This lid closes a small gearbox that turns a robot vacuum's side brush, and carries its 30 g motor on top. From the output axis, in the joint's plane, the housing below is a lobe of 15.4 mm inner radius about 0 and 16.5 mm, and 12.4 mm about 33 mm, with 2.9 mm screw holes 8.25 mm along and 21.5 mm to either side. The output's upper journal, 2.9 mm across, ends 0.5 mm above the joint with a gate mark in its middle; a fixed 2 mm pin at 16.5 mm reaches 0.4 mm above it, the gear there ends 1.2 mm below it, and the motor at 33 mm has a 6.4 mm nose and two M2 holes 16 mm apart. Torque at the output reaches 0.08 N m; 120,000 a year.

Three axes have to stay parallel here, so output bearing, pin seat and motor seat are formed in one PA6 moulding, with both bearing seats on the same core. Nylon also lets the journal run without a bush.

The plate is 1.6 mm thick, too thin for a useful bearing. Bosses of 5.6 mm hang 1 mm into the box and make the journal's bore, 3.15 mm wide, 1.7 mm deep. They stay 0.2 mm clear of the gear. A 2 mm hole through the middle keeps the journal's gate mark from rubbing, so its end runs on a ring.

A lip 1 mm deep fits inside the housing with 0.1 mm of play. It centres the cover and blocks dust. The motor's nose sits in a 6.5 mm hole, and its two screws come from inside. Ears match the housing's, so the same two screws hold both to the chassis.

The part in CadQuery (millimetres):

```python
"""Brush cover. The output axis is the z axis, and the joint with the housing lies at z = 25."""

from math import acos, cos, degrees, radians, sin
import cadquery as cq

SIDES = (-1, 1)
ORIGIN = [(0, 0)]


def pair(x, y):
    """A place on the left side, and its twin on the right."""
    return [(x, side * y) for side in SIDES]


CLEAR = {2: 2.2, 2.2: 2.5, 2.5: 2.7, 2.6: 2.9, 3: 3.3}
PIN_SLIP = 2.04
BRUSH_MODULE = 0.5
BRUSH_PINION = 10
BRUSH_WHEEL = 56
BRUSH_STAGE = BRUSH_MODULE * (BRUSH_PINION + BRUSH_WHEEL) / 2
BRUSH_CASE_R = 17
BRUSH_MOTOR_R = 14
BRUSH_WALL = 1.6
BRUSH_SPLIT = 25
BRUSH_EARS = pair(8.25, 21.5)
BRUSH_EAR_R = 3.6


def polar(r, angle, about=(0, 0)):
    return about[0] + r * cos(radians(angle)), about[1] + r * sin(radians(angle))


def bore(places, d, mouth, end, lead):
    """Pins that cut holes with a lead-in at the mouth, which is their low end."""
    pin = (
        cq.Workplane("XZ")
        .polyline([(0, mouth), (d / 2 + lead, mouth), (d / 2, mouth + lead), (d / 2, end), (0, end)])
        .close()
        .revolve(360, (0, 0, 0), (0, 1, 0))
        .val()
    )
    return cq.Workplane("XY").pushPoints(places).eachpoint(lambda place: pin.moved(place), combine=False)


BRUSH_PIN, BRUSH_MOTOR = [(BRUSH_STAGE, 0)], [(2 * BRUSH_STAGE, 0)]
BRUSH_MOTOR_SCREWS = pair(2 * BRUSH_STAGE, 8)
BRUSH_TOP = BRUSH_SPLIT + BRUSH_WALL


def brush_outline(grow):
    """The outline round the case and the motor, on the joint."""
    case, motor = BRUSH_CASE_R + grow, BRUSH_MOTOR_R + grow
    pin, shaft = BRUSH_PIN[0], BRUSH_MOTOR[0]
    normal = degrees(acos((case - motor) / BRUSH_STAGE))
    middle = (90 + normal) / 2
    return (
        cq.Workplane("XY", origin=(0, 0, BRUSH_SPLIT))
        .moveTo(0, -case)
        .lineTo(BRUSH_STAGE, -case)
        .threePointArc(polar(case, -middle, pin), polar(case, -normal, pin))
        .lineTo(*polar(motor, -normal, shaft))
        .threePointArc(polar(motor, 0, shaft), polar(motor, normal, shaft))
        .lineTo(*polar(case, normal, pin))
        .threePointArc(polar(case, middle, pin), (BRUSH_STAGE, case))
        .lineTo(0, case)
        .threePointArc((-case, 0), (0, -case))
        .close()
    )


lip = BRUSH_SPLIT - 1
ear_x, ear_y = BRUSH_EARS[1]

plate = brush_outline(0).extrude(BRUSH_WALL)
flange = (
    cq.Workplane("XY", origin=(0, 0, BRUSH_SPLIT))
    .moveTo(ear_x, 0)
    .slot2D(2 * (ear_y + BRUSH_EAR_R), 2 * BRUSH_EAR_R, 90)
    .extrude(BRUSH_WALL)
)
rim = brush_outline(-BRUSH_WALL - 0.1).extrude(lip - BRUSH_SPLIT).cut(
    brush_outline(-BRUSH_WALL - 1.1).extrude(lip - BRUSH_SPLIT)
)
bosses = (
    cq.Workplane("XY", origin=(0, 0, lip))
    .pushPoints(ORIGIN + BRUSH_PIN)
    .circle(5.6 / 2)
    .extrude(BRUSH_SPLIT - lip)
)

part = (
    plate.union(flange)
    .union(rim)
    .union(bosses)
    .cut(bore(ORIGIN, 3.15, lip, BRUSH_TOP - 0.9, 0.2))
    .cut(bore(BRUSH_PIN, PIN_SLIP, lip, BRUSH_TOP - 0.9, 0.2))
)

result = (
    part.copyWorkplane(cq.Workplane("XY", origin=(0, 0, BRUSH_TOP)))
    .pushPoints(BRUSH_EARS)
    .hole(CLEAR[2.6])
    .pushPoints(ORIGIN)
    .hole(2)  # the journal's end bears on a ring, clear of its gate's mark
    .pushPoints(BRUSH_MOTOR)
    .hole(6.5)
    .pushPoints(BRUSH_MOTOR_SCREWS)
    .hole(CLEAR[2])
)
```
